Four of these hold a robot's deck 65 mm above the plate below it. Both plates have a 6.6 mm hole on the post's axis, and screws can be reached from outside both plates.

A lidar scans through the space between, and the nearest post is only 130 mm from it, so every millimetre of width costs view, and a bright surface would throw light back. There is room for up to 20 mm across. Each post carries up to 240 N down, and 25 N sideways when someone leans on the machine. The plates must end up parallel. Indoors, with some disinfectant mist. We need 4,000 a year.

The lidar wants a thin post and the plates want a firm foot; the screw settles it. An M6 thread in 12 mm bar leaves 3 mm of wall all round. At 130 mm from the lidar, 12 mm hides 12 / 130 rad, or 5.3 degrees; the full 20 mm would hide nearly 9.

The load hardly matters. With both ends held, 25 N sideways gives 25 × 32.5 = 810 N mm, about 5 MPa in the threaded section.

So it's a plain round post, turned from free-cutting steel, which suits a small part with two tapped holes. The length is 65 mm between faced ends, since those faces set the plates parallel. Each end has an M6 thread 16 mm deep, which leaves 33 mm solid in the middle, and a 0.5 mm chamfer. It is zinc plated, 8 µm thick, with a black passivate to keep its reflection down. Blackening alone would be as dark, but it won't keep rust off free-cutting steel in disinfectant mist. Zinc also builds up in the threads, so they are gauged after plating.

The model, in CadQuery:

```python
"""Upper post. Zinc plated 8 µm, black passivate; threads gauged after plating."""

import cadquery as cq

MID_Z = 196
MID_T = 4
DECK_Z = 265
MID_TOP = MID_Z + MID_T
UPPER_POST_D = 12
POST_THREAD = 16  # M6
d = UPPER_POST_D
length = DECK_Z - MID_TOP

result = (
    cq.Workplane("XY")
    .circle(d / 2)
    .extrude(length)
    .edges("%CIRCLE")
    .chamfer(0.5)
    .faces(">Z")
    .workplane()
    .hole(6, POST_THREAD)  # M6
    .faces("<Z")
    .workplane()
    .hole(6, POST_THREAD)  # M6
)
```
